Under a kettle's lid, this piece centres the lid in the filling hole and holds it against steam. The datum is the ledge on which the lid rests.

- Collar in the vessel: 65 mm bore, 14 mm deep, ending in a lip turned outward with 1.5 mm radius.
- Lid: its folded edge takes a flange 73.8 mm across, 0.4 mm thick, whose underside is 0.4 mm above the datum.
- Steam lifts the lid with about 6 N. A person pulls it off with 10 to 25 N, straight up, and presses it back without aiming.
- It must be clear of the collar after a lift of 22 mm.
- Steam at 100 °C, food contact, thousands of openings.
- 100,000 a year.

Plug and spring come from one drawn cup of 0.4 mm 304, with its floor pierced out to 58 mm. The upper 6 mm is 64.6 mm across, 0.2 mm clear a side, and centres the lid. Below that an 8° taper finds the hole by itself. At 19 mm deep the skirt is out after the 22 mm lift.

A full ring would be far too stiff to snap. Pairs of slits free four tongues, each 10 mm wide. The slits stop 4 mm below the ledge, so the ring above them stays whole. Each tongue has a round dimple of 4 mm radius that passes the bore 0.3 mm tight and rests under the lip about half as tight, which draws the lid down.

I estimate a pull of 10 to 20 N, depending on friction. This has to be tested. The ends of the slits are stressed most, so the sheet is left hard from drawing. The dimples are struck last, after the flange is hemmed into the lid.

CAD program (FreeCAD, mm):

```python
"""Lid skirt. An open ring with four hanging tongues, or the same before their dimples are struck."""

import FreeCAD as App
import Part
from FreeCAD import Vector
from math import asin, cos, degrees, radians, sin, sqrt, tan

FILL_R = 32.5
COLLAR_DEPTH = 14
LIP_R = 1.5
THIN = 0.4  # sheet of lid and skirt
LID_R = 37.5
SKIRT_R, SKIRT_DEPTH, SKIRT_EDGE, SKIRT_HOLE = FILL_R - 0.2, 19, 1.5, 58
SKIRT_BAND, SKIRT_TAPER = 6, 8  # the plug, and the lead-in below it
TONGUES, TONGUE_W, SLIT, SLIT_TOP = 4, 10, 1.2, -4
DIMPLE_R, SNAP = 4, 0.3  # a dimple passes the collar so tight, and stays half as tight under its lip
DIMPLE_Z = LIP_R - COLLAR_DEPTH - sqrt(SNAP * (DIMPLE_R + LIP_R))
SEAM = degrees(asin((TONGUE_W + SLIT) / (SKIRT_R + SKIRT_HOLE / 2)))  # round faces close inside a slit

O, Z = Vector(0, 0, 0), Vector(0, 0, 1)


def skirt_form(inset, dimples=False):
    """The skirt's outside, or the room inside it: a flanged cup that tapers below its plug."""
    r, top, floor = SKIRT_R - inset, THIN + inset, inset - SKIRT_DEPTH
    taper = radians(SKIRT_TAPER)
    low = r + (floor + SKIRT_BAND) * tan(taper)

    # rounded edge at the floor
    edge = SKIRT_EDGE - inset
    half_turn = (radians(90) - taper) / 2
    t = edge * tan(half_turn)
    a = Vector(low - t, 0, floor)
    a_mid = a + Vector(edge * sin(half_turn), 0, edge * (1 - cos(half_turn)))
    b = Vector(low + t * sin(taper), 0, floor + t * cos(taper))

    # rounded corner under the flange
    bend = 1 + inset
    c = Vector(r, 0, top - bend)
    c_mid = Vector(r + bend * (1 - sqrt(0.5)), 0, top - bend * (1 - sqrt(0.5)))
    d = Vector(r + bend, 0, top)

    band = Vector(r, 0, -SKIRT_BAND)
    outline = [
        Part.LineSegment(Vector(0, 0, floor), a),
        Part.Arc(a, a_mid, b),
        Part.LineSegment(b, band),
        Part.LineSegment(band, c),
        Part.Arc(c, c_mid, d),
        Part.LineSegment(d, Vector(2 * LID_R, 0, top)),
        Part.LineSegment(Vector(2 * LID_R, 0, top), Vector(2 * LID_R, 0, SKIRT_DEPTH)),
        Part.LineSegment(Vector(2 * LID_R, 0, SKIRT_DEPTH), Vector(0, 0, SKIRT_DEPTH)),
        Part.LineSegment(Vector(0, 0, SKIRT_DEPTH), Vector(0, 0, floor)),
    ]
    half = Part.Face(Part.Wire([g.toShape() for g in outline]))
    form = half.revolve(O, Z, 360).rotated(O, Z, SEAM)
    if dimples:
        ball = Part.makeSphere(
            DIMPLE_R - inset, Vector(FILL_R + SNAP - DIMPLE_R, 0, DIMPLE_Z), Vector(1, 0, 0)
        )
        form = form.fuse([ball.rotated(O, Z, i * 360 / TONGUES) for i in range(TONGUES)])
    return form


def slit(y):
    """A slit with a round top, open below, cut outwards along x."""
    bottom, shoulder = SLIT_TOP - SKIRT_DEPTH, SLIT_TOP - SLIT / 2
    p1 = Vector(0, y - SLIT / 2, bottom)
    p2 = Vector(0, y + SLIT / 2, bottom)
    p3 = Vector(0, y + SLIT / 2, shoulder)
    p4 = Vector(0, y - SLIT / 2, shoulder)
    outline = [
        Part.LineSegment(p1, p2),
        Part.LineSegment(p2, p3),
        Part.Arc(p3, Vector(0, y, SLIT_TOP), p4),
        Part.LineSegment(p4, p1),
    ]
    return Part.Face(Part.Wire([g.toShape() for g in outline])).extrude(Vector(LID_R, 0, 0))


dimples = True

slits = [slit(-(TONGUE_W + SLIT) / 2), slit((TONGUE_W + SLIT) / 2)]

base = Vector(0, 0, -1.5 * SKIRT_DEPTH)
rim = Part.makeCylinder(LID_R - 1.5 * THIN, 3 * SKIRT_DEPTH, base).rotated(O, Z, SEAM)
hole = Part.makeCylinder(SKIRT_HOLE / 2, 3 * SKIRT_DEPTH, base).rotated(O, Z, SEAM)

skirt = skirt_form(0, dimples).cut(skirt_form(THIN, dimples)).common(rim).cut(hole)
for i in range(TONGUES):
    for s in slits:
        skirt = skirt.cut(s.rotated(O, Z, i * 360 / TONGUES))

result = skirt.removeSplitter()
Part.show(result)
```
